A servo motor hangs from this piece, which also holds its front bearing. From the mounting face (z = 0, motor side positive) the machine side is fixed: a 95 j6 pilot 2.7 mm high and four 10 mm holes on a 115 mm circle at the diagonals. Behind, it meets a housing 98.3 mm square with an 89 mm bore at z = 10.2, held by eight M4 × 16 cap screws on a 103.5 mm circle at 30° either side of each main axis, whose heads must lie below the mounting face. The bearing is 52 mm outside and 15 mm wide, starts at z = 8, goes in from the front and must be held both ways with no end play; it brings 603 N radially. The winding's insulation begins at z = 27.6, the seat runs warm at about 80 °C, dust must stay out, and we build 6,000 a year.

Bearing load has to reach four corner bolts with little metal between, so the flange is a hub with four diagonal ribs, die-cast in A380. The ribs are hollow from behind under a 3 mm roof, and curved pockets between them reach 15 mm behind the mounting face. Coring them costs nothing per piece, while milling them would.

The pilot, bearing seat and rear spigot are turned. The bearing stops on a 3 mm lip at z = 23. In front, a groove with a 15 degree flank takes a bevelled circlip, which wedges the ring against the lip and removes the play. At 80 °C the seat outgrows the bearing by 52 × 11e-6 × 60 = 0.034 mm, so a groove in the seat holds an O-ring that stops the ring creeping.

The spigot is 7 mm long with an O-ring groove against dust. Screw seats lie at z = 6, which sinks the 4 mm heads 2 mm below the mounting face.

CAD program (CadQuery, mm):

```python
"""Front flange."""

import math
import cadquery as cq

SQUARE = 98.3
HALF = SQUARE / 2
CORNER_R = 7
FLANGE_T = 10.2
BOLT_PCD, BOLT_HOLE = 115, 10  # IEC 72-1 FF115
PILOT_D, PILOT_H = 95, 2.7  # IEC 72-1 pilot, j6
PILOT_IN_R, HUB_R = 42.2, 30
NOTCH_R, NOTCH_HALF, NOTCH_FLARE, NOTCH_FLOOR = 44.4, 4.9, 36, 0.3
RIB_W, RIB_TOP, RIB_DRAFT = 19.2, 0.6, 7
RIB_STEP_R, RIB_STEP_TOP = 32.3, -0.9
MARK_D, MARK_R, MARK_ANGLE, MARK_DEPTH = 6.2, 37.1, 8, 0.15  # ejector marks
POCKET_FLOOR, POCKET_IN_R, POCKET_OUT_R = 15, 35.8, 40.8
POCKET_SHOULDER = [(30.6, 4), (34.8, 8.5)]
SCREW_PCD = 103.5
SCREW_ANGLES = [30, 60, 120, 150, 210, 240, 300, 330]
SCREW_SEAT, SCREW_POCKET_R = 6, 3.9
CAST_WALL = 3
CORNER_CORE_R, CORNER_CORE_W, CORNER_CORE_ANGLE = 47.8, 4.4, 7
STOCK = 0.5  # machining stock on the die castings
DRAFT = 1.2
SPIGOT_L, SPIGOT_PLAY, LEAD_IN = 7, 0.04, 0.6
GROOVE_W = 2
GROOVE_DEPTH = 1.13
GROOVE_AT = 2
EDGE = 0.4
CLEAR = {3: 3.4, 4: 4.5}
FRONT_BEARING = (20, 52, 15, 28)  # 6304-2RS
FRONT_BEARING_Z = 8
LIP_D, LIP_T = 45, 3
CLIP_T = 2
CLIP_BEVEL, CLIP_GROOVE_D, CLIP_GROOVE_W = 15, 56, 1.85  # the circlip's bevel wedges the outer ring against the lip and takes up 0.25
CLIP_GROOVE_Z, LIP_Z = FRONT_BEARING_Z - CLIP_T, FRONT_BEARING_Z + FRONT_BEARING[2]
CREEP_DEPTH = 1.2
FRONT_CREEP_Z = 18.5
FRONT_SEAT_D = 89


def polar(r, degrees):
    return r * math.cos(math.radians(degrees)), r * math.sin(math.radians(degrees))


def lean(height, degrees=DRAFT):
    return height * math.tan(math.radians(degrees))


SCREW_X, SCREW_Y = polar(SCREW_PCD / 2, 30)


def section(points):
    """A closed outline. A third number rounds that corner."""
    sketch = cq.Sketch().polygon([p[:2] for p in [*points, points[0]]])
    for p in points:
        if len(p) > 2:
            sketch = sketch.reset().vertices(cq.selectors.NearestToPointSelector((p[0], p[1], 0))).fillet(p[2])
    return sketch.reset()


def turned(points, angle=360):
    """An outline of (radius, z) points revolved about Z."""
    return cq.Workplane("XZ").placeSketch(section(points)).revolve(angle, (0, 0, 0), (0, 1, 0))


def drafted(sketch, z, height, degrees):
    """A sketch extruded down from z; it narrows by the draft, or widens if that is negative."""
    outline = sketch.reset().wires().val()
    end = outline.offset2D(-lean(height, degrees), "intersection")[0]
    return cq.Workplane(obj=cq.Solid.makeLoft([
        outline.moved(cq.Location((0, 0, z))),
        end.moved(cq.Location((0, 0, z - height))),
    ]))


def spin(tool, angle):
    return tool.rotate((0, 0, 0), (0, 0, 1), angle)


def spigot(seat_d, z, way, length=SPIGOT_L):
    """Outline of a spigot with its O-ring groove and lead-in, from the shoulder at z."""
    r = (seat_d - SPIGOT_PLAY) / 2
    root = r - GROOVE_DEPTH
    points = [(r, 0), (r, GROOVE_AT), (root, GROOVE_AT), (root, GROOVE_AT + GROOVE_W), (r, GROOVE_AT + GROOVE_W), (r, length - LEAD_IN), (r - LEAD_IN, length)]
    return [(radius, z + way * along) for radius, along in points]


def creep_groove(seat_d, z):
    """Outline of the O-ring groove in a bearing seat, from its front flank at z"""
    r = seat_d / 2
    return [(r, z), (r + CREEP_DEPTH, z), (r + CREEP_DEPTH, z + GROOVE_W), (r, z + GROOVE_W)]


def rib(half, top, bottom):
    """A rib along +X with a drafted cross-section, half wide at its top."""
    foot = half + lean(bottom - top, RIB_DRAFT)
    return cq.Workplane("YZ").polyline([(-half, top), (half, top), (foot, bottom), (-foot, bottom)]).close().extrude(HALF)


def flange_pocket():
    """One of the four curved pockets between the ribs."""
    top = -PILOT_H - STOCK
    pocket = spin(turned([(HUB_R, top), (PILOT_IN_R, top), (POCKET_OUT_R, POCKET_FLOOR, 1.5), (POCKET_IN_R, POCKET_FLOOR, 1.5), (*POCKET_SHOULDER[1], 2), (*POCKET_SHOULDER[0], 2)], 90), -45)
    for angle in (-45, 45):
        pocket = pocket.cut(spin(rib(RIB_W / 2 - lean(RIB_TOP - top, RIB_DRAFT), top, POCKET_FLOOR + 1), angle))
    return (
        pocket.faces("%PLANE").filter(lambda face: abs(face.normalAt().z) < 0.5)
        .edges().filter(lambda edge: edge.Center().z > top + 0.1)
        .fillet(0.9)
    )


def rib_core():
    """The hollow behind one rib"""
    top, back = RIB_TOP + CAST_WALL, FLANGE_T + SPIGOT_L + STOCK
    core = spin(turned([(HUB_R + 0.9, top, 1.5), (POCKET_OUT_R, top, 1.5), (POCKET_OUT_R + 0.6, back), (HUB_R + 0.3, back)], 90), -45)
    return (
        core.intersect(rib(RIB_W / 2 - CAST_WALL + 0.3, top - 0.1, back))
        .faces("%PLANE").filter(lambda face: abs(face.normalAt().z) < 0.5)
        .edges().filter(lambda edge: edge.Center().z < back - 0.1)
        .fillet(0.9)
    )


def screw_pocket():
    """The pocket of the flange screw at 30 degrees: open to the edge between a straight and a 45 degree wall."""
    wall, out = SCREW_Y + SCREW_POCKET_R, HALF + 1
    slant = SCREW_X + SCREW_Y - SCREW_POCKET_R * math.sqrt(2)
    outline = [(slant - wall, wall, SCREW_POCKET_R), (out, slant - out), (out, wall + 3.6), (HALF, wall + 2.6), (HALF - 1, wall, 2.5)]
    return drafted(section(outline), SCREW_SEAT, SCREW_SEAT + STOCK, -3)


def pilot_notch():
    flare = lean(6, NOTCH_FLARE)
    outline = [(NOTCH_R + 0.3, -NOTCH_HALF + 0.1, 1.2), (NOTCH_R + 6.3, -NOTCH_HALF - flare), (NOTCH_R + 6.3, NOTCH_HALF + flare), (NOTCH_R + 0.3, NOTCH_HALF - 0.1, 1.2)]
    top = -PILOT_H - STOCK
    return drafted(section(outline), NOTCH_FLOOR, NOTCH_FLOOR - top, -6).intersect(
        turned([(0, NOTCH_FLOOR), (PILOT_D / 2 + 0.6, NOTCH_FLOOR), (PILOT_D / 2 + 1, top), (0, top)])
    )


def corner_slot():
    """Outline of the slot behind a corner, centred on +X."""
    inner, outer = CORNER_CORE_R - CORNER_CORE_W / 2, CORNER_CORE_R + CORNER_CORE_W / 2
    x, y = polar(CORNER_CORE_R, CORNER_CORE_ANGLE)
    dx, dy = polar(CORNER_CORE_W / 2, CORNER_CORE_ANGLE + 90)
    wire = (
        cq.Workplane("XY")
        .moveTo(*polar(outer, -CORNER_CORE_ANGLE))
        .threePointArc((outer, 0), polar(outer, CORNER_CORE_ANGLE))
        .threePointArc((x + dx, y + dy), polar(inner, CORNER_CORE_ANGLE))
        .threePointArc((inner, 0), polar(inner, -CORNER_CORE_ANGLE))
        .threePointArc((x + dx, -y - dy), polar(outer, -CORNER_CORE_ANGLE))
        .close()
        .val()
    )
    return cq.Sketch().face(wire)


def flange_casting():
    """The flange as it leaves the die, with stock on the faces that are turned."""
    top, parting, back = -PILOT_H - STOCK, FLANGE_T + STOCK, FLANGE_T + SPIGOT_L + STOCK
    seat_r, lip = FRONT_BEARING[1] / 2 - 0.3, LIP_Z
    casting = drafted(cq.Sketch().rect(SQUARE, SQUARE).vertices().fillet(CORNER_R), parting, parting + STOCK, DRAFT)
    # pilot in front; spigot and bearing hub behind
    casting = casting.union(turned([(0, top), (PILOT_D / 2 + 0.3, top), (PILOT_D / 2 + STOCK, -STOCK), (0, -STOCK)]))
    casting = casting.union(turned([(0, parting), (FRONT_SEAT_D / 2 + 0.6, parting), (FRONT_SEAT_D / 2 + 0.3, back), (HUB_R + 3.5, back), (HUB_R + 2.7, parting + 0.5, 0.8), (HUB_R + 0.6, parting + 0.5, 0.8),
                                    (HUB_R + 0.3, back), (HUB_R, lip + LIP_T, 1), (0, lip + LIP_T)]))
    # recess down to the ribs, with the step beside the hub
    casting = casting.cut(turned([(HUB_R, top), (PILOT_IN_R, top), (PILOT_IN_R - 0.5, RIB_TOP), (RIB_STEP_R + 0.4, RIB_TOP), (RIB_STEP_R, RIB_STEP_TOP), (HUB_R + 0.4, RIB_STEP_TOP)]))
    pocket, screw, core, notch = flange_pocket(), screw_pocket(), rib_core(), pilot_notch()
    for angle in (0, 90, 180, 270):
        casting = casting.cut(spin(pocket, angle))
        casting = casting.cut(spin(screw, angle))
        casting = casting.cut(spin(screw.mirror("XZ"), angle))
    for angle in (45, 135, 225, 315):
        casting = casting.cut(spin(core, angle))
    for angle in SCREW_ANGLES:
        casting = casting.cut(spin(notch, angle))
    casting = casting.cut(
        cq.Workplane("XY", origin=(0, 0, RIB_TOP))
        .pushPoints([polar(MARK_R, 45 + 90 * n + side * MARK_ANGLE) for n in range(4) for side in (1, -1)])
        .circle(MARK_D / 2)
        .extrude(MARK_DEPTH, taper=10)
    )
    # lightening slots behind the corners
    slot = drafted(corner_slot(), parting, parting - CAST_WALL, 4)
    for angle in (45, 135, 225, 315):
        casting = casting.cut(spin(slot, angle))
    # cored bearing bore and bolt holes
    casting = casting.cut(turned([(0, top), (seat_r, top), (seat_r - 0.8, lip - STOCK, 0.8), (LIP_D / 2 - 0.4, lip - STOCK), (LIP_D / 2 - 0.7, lip + LIP_T), (0, lip + LIP_T)]))
    return casting.cut(
        cq.Workplane("XY", origin=(0, 0, -STOCK))
        .polarArray(BOLT_PCD / 2, 45, 360, 4)
        .circle(BOLT_HOLE / 2 - 0.3)
        .extrude(parting + STOCK, taper=2.5)
    )


def clip_groove():
    """Outline of the circlip's groove; its front flank is a cone"""
    seat, root = FRONT_BEARING[1] / 2, CLIP_GROOVE_D / 2
    front = CLIP_GROOVE_Z + lean(root - seat, CLIP_BEVEL)
    return [(seat, CLIP_GROOVE_Z), (root, front), (root, front + CLIP_GROOVE_W), (seat, front + CLIP_GROOVE_W)]


seat_r, lip, back = FRONT_BEARING[1] / 2, LIP_Z, FLANGE_T + SPIGOT_L
flange = flange_casting()
# mounting face, pilot, and the bearing seat with its grooves
flange = flange.cut(turned([(0, -5), (SQUARE, -5), (SQUARE, 0), (PILOT_D / 2, 0), (PILOT_D / 2, EDGE - PILOT_H), (PILOT_D / 2 - EDGE, -PILOT_H), (seat_r + STOCK, -PILOT_H), (seat_r, STOCK - PILOT_H),
                            *clip_groove(), *creep_groove(FRONT_BEARING[1], FRONT_CREEP_Z), (seat_r, lip), (LIP_D / 2, lip), (LIP_D / 2, lip + 5), (0, lip + 5)]))
# rear face and spigot
flange = flange.cut(turned([(SQUARE, FLANGE_T), *spigot(FRONT_SEAT_D, FLANGE_T, 1), (HUB_R + 2, back), (HUB_R + 2, back + 2), (SQUARE, back + 2)]))
flange = flange.cut(
    cq.Workplane("XY", origin=(0, 0, -1))
    .polarArray(BOLT_PCD / 2, 45, 360, 4)
    .circle(BOLT_HOLE / 2)
    .extrude(FLANGE_T + 2)
)
flange = flange.cut(
    cq.Workplane("XY", origin=(0, 0, SCREW_SEAT))
    .pushPoints([polar(SCREW_PCD / 2, a) for a in SCREW_ANGLES])
    .circle(CLEAR[4] / 2)
    .extrude(FLANGE_T + 1 - SCREW_SEAT)
)

result = flange
```
